We need the flat top of an aircraft's cabin, which hangs under a flying hub. Datum: hub axis, x forward, y left.

It lies on the cabin's plastic edges: 186 mm wide for x = ±132, then rounding in to x = 179 in front and -190 behind. End walls send up tongues 12 mm long and 3 mm thick at (±130.5, ±73). Props 3 mm thick stand below at x = ±78, reaching 40 mm in from the side walls.

The hub's underside is 11 mm above the cabin edges. Four M3 bolts with posts come down at (±91.1, ±54.5), each loaded with 40 N up or down when the tail is pushed. Foam pads, 54 x 22 mm, press at (±90, ±72). Screw tips reach down 8 mm from the hub at (±11, ±76). At x = 0 each side needs a recess 46 mm wide and 9 mm deep for hangers and nuts; a servo socket sits on the right wall at x = 32, 18 mm wide.

Cooling air must rise from the cabin to the hub. It shows, so it matches the body. 30 a year.

Four bolts at 40 N each and a large air passage suggest a ring, not a lid. I laser-cut it from 3 mm plywood and paint it with the body. Its edge follows the outside of the skin, so it covers the shells' edges.

The hatch is 293 x 110 mm with 16 mm corners. It lets the air up, saves weight, and leaves side bands 38 mm wide for the foam pads.

The bolts fall almost on the hatch's edge. Each gets an ear, 44 x 22 mm, that grows into the opening and puts wood all round its 4 mm hole. If the ear's width alone carried 40 N from the cabin's edge, 38.5 mm away, the stress would be 1,540 N·mm / 66 mm³ = 23 MPa. The props below take most of that.

Slots of 3.2 x 12.2 mm drop over the end walls' tongues and locate the frame. Holes of 7 mm clear the screw tips, and the sides are notched for the hangers and the socket.

CAD program (CadQuery, mm):

```python
"""Roof frame."""

import math
import cadquery as cq


def sin(degrees):
    return math.sin(math.radians(degrees))


def cos(degrees):
    return math.cos(math.radians(degrees))


def tan(degrees):
    return math.tan(math.radians(degrees))


def corners(x, y):
    return [(x, y), (-x, y), (-x, -y), (x, -y)]


ARM_ANGLES = [22.5 + 45 * k for k in range(8)]
CLAMP_R, BOLT_Y = (61, 105), 15.5
SERVO_SOCKET = (18, 10, 5)
SERVO_SOCKET_AT = (32, 274)
SKIN, SIDE, LEAN, RIM_Z, BAY = 1, 122, 6, 276, 132
DRAFT = 3  # the belly falls and the roof rises to the seam
MIDSHIP = (5, 300, SIDE, LEAN, 7, 10)
NOSE = [(BAY, *MIDSHIP), (162, 5, 289, 121, 6, 7, 22), (202, 5, 258, 119, 6, 8, 38), (260, 5, 243, 114, 6, 9, 54), (330, 6, 223, 103, 6, 14, 70),
        (390, 11, 192, 85, 6, 28, 82), (435, 22, 153, 60, 5, 55, 90), (458, 37, 120, 37, 3, 78, 92), (467, 54, 99, 20, 2, 90, 92), (470, 68, 84, 8, 1, 92, 92)]
REAR = [(-BAY, *MIDSHIP), (-158, 6, 291, 118, 6.5, 8, 11), (-188, 15, 277, 107, 8, 10, 12), (-225, 51, 258, 90, 9, 14, 14),
        (-265, 94, 238, 72, 8, 26, 24), (-305, 127, 214, 54, 6, 60, 44)]
HANGER_W = 42
HANGER_SCREWS = [(-11, 76), (11, 76)]
STUD_HOLE = 4
STUD_EAR = (44, 22, 8)
PLY, TENON, TENON_PLAY = 3, 24, 0.1
SCREW_RELIEF = 7
ROOF_TENON_Y, HATCH_X, HATCH_W, HATCH_CORNER = 73, (-170, 123), 110, 16


def even(rows, count):
    """Rows at even steps, on curves that start parallel to the axis, pass through the given ones and never overshoot."""
    steps = [math.hypot(b[0] - a[0], max(abs(v - u) for u, v in zip(a[1:4], b[1:4]))) for a, b in zip(rows, rows[1:])]
    rates = [[(v - u) / h for u, v in zip(a, b)] for a, b, h in zip(rows, rows[1:], steps)]
    first = [rates[0][0]] + [0] * len(rates[0][1:])
    slopes = [first, *([2 * p * q / (p + q) if p * q > 0 else 0 for p, q in zip(a, b)] for a, b in zip(rates, rates[1:])), rates[-1]]
    out = []
    for i in range(count):
        s, k = i * sum(steps) / (count - 1), 0
        while k < len(steps) - 1 and s > steps[k]:
            s, k = s - steps[k], k + 1
        t, h = s / steps[k], steps[k]
        weights = ((1 + 2 * t) * (1 - t) ** 2, t * t * (3 - 2 * t), t * (1 - t) ** 2 * h, t * t * (t - 1) * h)
        out.append([sum(w * v for w, v in zip(weights, values)) for values in zip(rows[k], rows[k + 1], slopes[k], slopes[k + 1])])
    return out


def blend(start, corner, end, fullness=0.55):
    return cq.Edge.makeBezier([start, start + (corner - start) * fullness, end + (corner - end) * fullness, end])


def cabin_outline(x, keel, crown, width, lean, chine, shoulder):
    """The left half of the cabin across, at x: belly, chine, flat side, shoulder and roof."""
    rise, slope = tan(DRAFT), tan(lean)
    low, high = (width - keel * slope) / (1 + rise * slope), (width - crown * slope) / (1 - rise * slope)
    bottom, bilge = cq.Vector(x, 0, keel), cq.Vector(x, low, keel + low * rise)
    top, eave = cq.Vector(x, 0, crown), cq.Vector(x, high, crown - high * rise)
    side = eave - bilge
    a = bilge + (bottom - bilge).normalized() * (low * chine / 100)
    b = bilge + side * (chine / 200)
    c = eave - side * (shoulder / 200)
    d = eave + (top - eave).normalized() * (high * shoulder / 100)
    return cq.Wire.assembleEdges([
        cq.Edge.makeLine(bottom, a),
        blend(a, bilge, b),
        cq.Edge.makeLine(b, c),
        blend(c, eave, d),
        cq.Edge.makeLine(d, top),
        cq.Edge.makeLine(top, bottom),
    ])


def cabin_sections(rows):
    return [cabin_outline(*row) for row in even(rows, 26)]


def half_cabin():
    """The left half of the cabin as a solid: rear cone, straight bay and nose."""
    rear, nose = cabin_sections(REAR), cabin_sections(NOSE)
    bay = cq.Solid.extrudeLinear(rear[0], [], cq.Vector(2 * BAY, 0, 0))
    return bay.fuse(cq.Solid.makeLoft(rear), cq.Solid.makeLoft(nose))


def wall_y(z):
    """Half the cabin's width in the bay, at that height."""
    return SIDE - z * tan(LEAN)


def roof_studs():
    """The four outer clamp bolts that lie nearest to the corners of the bay."""
    r, angle = CLAMP_R[1], ARM_ANGLES[0]
    return corners(r * cos(angle) - BOLT_Y * sin(angle), r * sin(angle) + BOLT_Y * cos(angle))


def hanger_screws():
    return [(x, side * y) for side in (-1, 1) for x, y in HANGER_SCREWS]


# the cabin's outline at the rim: the left half without its seam, and its mirror image
level = cq.Face.makePlane(2000, 2000, (0, 0, RIM_Z), (0, 0, 1))
rim = half_cabin().intersect(level).translate(cq.Vector(0, 0, -RIM_Z))
left = [e for e in rim.Edges() if e.Center().y > 0.01]
outline = cq.Wire.combine(left + [e.mirror("XZ") for e in left], 1e-4)[0]
plate = cq.Solid.extrudeLinear(outline, [], cq.Vector(0, 0, PLY))

hatch = (
    cq.Workplane("XY")
    .center(sum(HATCH_X) / 2, 0)
    .rect(HATCH_X[1] - HATCH_X[0], HATCH_W)
    .extrude(PLY)
    .edges("|Z")
    .fillet(HATCH_CORNER)
)
ears = (
    cq.Workplane("XY")
    .pushPoints(roof_studs())
    .rect(STUD_EAR[0], STUD_EAR[1])
    .extrude(PLY)
    .edges("|Z")
    .fillet(STUD_EAR[2])
)

result = (
    cq.Workplane(obj=plate)
    .cut(hatch)
    .union(ears)
    .pushPoints(roof_studs())
    .circle(STUD_HOLE / 2)
    .cutThruAll()
    .pushPoints(corners(BAY - PLY / 2, ROOF_TENON_Y))
    .rect(PLY + 2 * TENON_PLAY, TENON / 2 + 2 * TENON_PLAY)
    .cutThruAll()
    # room for the hangers and the ears that they are bolted to
    .pushPoints([(0, side * wall_y(RIM_Z)) for side in (-1, 1)])
    .rect(HANGER_W + 4, 2 * (SKIN + 2 * PLY + 2))
    .cutThruAll()
    # and for the servo's socket
    .pushPoints([(SERVO_SOCKET_AT[0], -wall_y(RIM_Z))])
    .rect(SERVO_SOCKET[0] + 2, 2 * SKIN)
    .cutThruAll()
    .pushPoints(hanger_screws())
    .circle(SCREW_RELIEF / 2)
    .cutThruAll()
)
```
